A drone's service stand has four posts that lift out of sockets. Two of these cheeks form the broad faces of each socket. Heights count from the base board, widths from the post's centre line.

- The post is 60 mm wide and 12 mm thick.
- Two 12 mm side pieces close the socket, with inner faces at 30.2 mm. Each has a 66 mm high finger, centred at 50 mm, that enters the cheek's edge. Their 3 x 25 mm wood screws sit at 28 and 71 mm.
- Two 3 x 35 mm wood screws come up through the 12 mm base board, 24 mm either side.
- An index plunger with a 12 mm pin locks the post at 134 mm. Its 32 mm flange takes two 3 mm wood screws, 12 mm either side.
- The post brings in up to 19 N m, in the plane of the cheek.
- 400 a year, all alike.

Flat 12 mm plywood suits a part that is all outline and holes, and the router cuts it in one setting. Only the pilot holes in the edges need a jig.

The cheek is 84.4 mm wide, which brings its edges flush with the side pieces. Notches 66.2 mm high take the fingers with 0.2 mm of play and set the side pieces' height. The post's moment pushes those pieces outward, so their screws have to hold it, which is to be tested. A router leaves round inner corners, so each notch has 3.2 mm radius reliefs where the finger's square corners go.

The body is 138 mm high. At the plunger it rises in a hump of 18 mm radius, which backs the whole flange and leaves 11.7 mm of wood above the 12.5 mm pin hole. Every cheek has the pin hole and flange pilots, so either can take the plunger.

A slot of 48 x 30 mm and a 30 mm hole open the middle. The edge pilots clear them.

CAD program (CadQuery, mm):

```python
"""Socket cheek. Lies flat, with y along its height."""

import cadquery as cq

PLY = 12
POST_W = 60
POST_PLAY = 0.4
POST_HOLES_Z = (134, 160, 315)
PIN_HOLE = 12.5
PLUNGER_SCREW_Y = 12
CHEEK_H, CHEEK_CORNER, CHEEK_HUMP_R = 138, 8, 18
SIDE_Y = (POST_W + POST_PLAY) / 2  # inner face
EYE_Z, EYE_D, SLOT_Z, SLOT_L, SLOT_W = 93, 30, 40, 48, 30
FINGER_Z = 50
FINGER_H = 66
FINGER_PLAY = 0.2
ROUTER_R = 3.2
SIDE_SCREWS_Z, FOOT_SCREW_Y = (28, 71), 24
WOOD_PILOT = 2.1
SIDE_SCREW_L = 25
FLOOR_SCREW_L = 35
SIDE_PILOT_L, FLOOR_PILOT_L = SIDE_SCREW_L - PLY + 1, FLOOR_SCREW_L - PLY + 1
SIDES = (1, -1)


def corners(x, y):
    return [(x, y), (-x, y), (-x, -y), (x, -y)]


half, notch = SIDE_Y + PLY, FINGER_H + FINGER_PLAY
hump = cq.Workplane("XY").moveTo(0, POST_HOLES_Z[0]).circle(CHEEK_HUMP_R).extrude(PLY)
cheek = (
    cq.Workplane("XY")
    .box(2 * half, CHEEK_H, PLY, centered=(True, False, False))
    .union(hump)
    .edges("|Z")
    .filter(lambda e: abs(e.Center().y - CHEEK_H) < 0.01)
    .fillet(CHEEK_CORNER)
)
cheek = (
    cheek.pushPoints([(s * half, FINGER_Z) for s in SIDES])
    .rect(2 * PLY, notch)
    .cutBlind(PLY)
    # reliefs for the fingers' corners
    .pushPoints([(x, FINGER_Z + y) for x, y in corners(SIDE_Y + ROUTER_R * 0.7, notch / 2 - ROUTER_R * 0.7)])
    .circle(ROUTER_R)
    .cutBlind(PLY)
    .pushPoints([(0, SLOT_Z)])
    .slot2D(SLOT_L, SLOT_W, 90)
    .cutBlind(PLY)
    .pushPoints([(0, EYE_Z)])
    .circle(EYE_D / 2)
    .cutBlind(PLY)
    .pushPoints([(0, POST_HOLES_Z[0])])
    .circle(PIN_HOLE / 2)
    .cutBlind(PLY)
    .pushPoints([(s * PLUNGER_SCREW_Y, POST_HOLES_Z[0]) for s in SIDES])
    .circle(WOOD_PILOT / 2)
    .cutBlind(PLY)
)

side_pilots = (
    cq.Workplane("YZ", origin=(SIDE_Y, 0, 0))
    .pushPoints([(z, PLY / 2) for z in SIDE_SCREWS_Z])
    .circle(WOOD_PILOT / 2)
    .extrude(-SIDE_PILOT_L)
)
floor_pilots = (
    cq.Workplane("XZ")
    .pushPoints([(s * FOOT_SCREW_Y, PLY / 2) for s in SIDES])
    .circle(WOOD_PILOT / 2)
    .extrude(-FLOOR_PILOT_L)
)

result = cheek.cut(side_pilots).cut(side_pilots.mirror("YZ")).cut(floor_pilots)
```
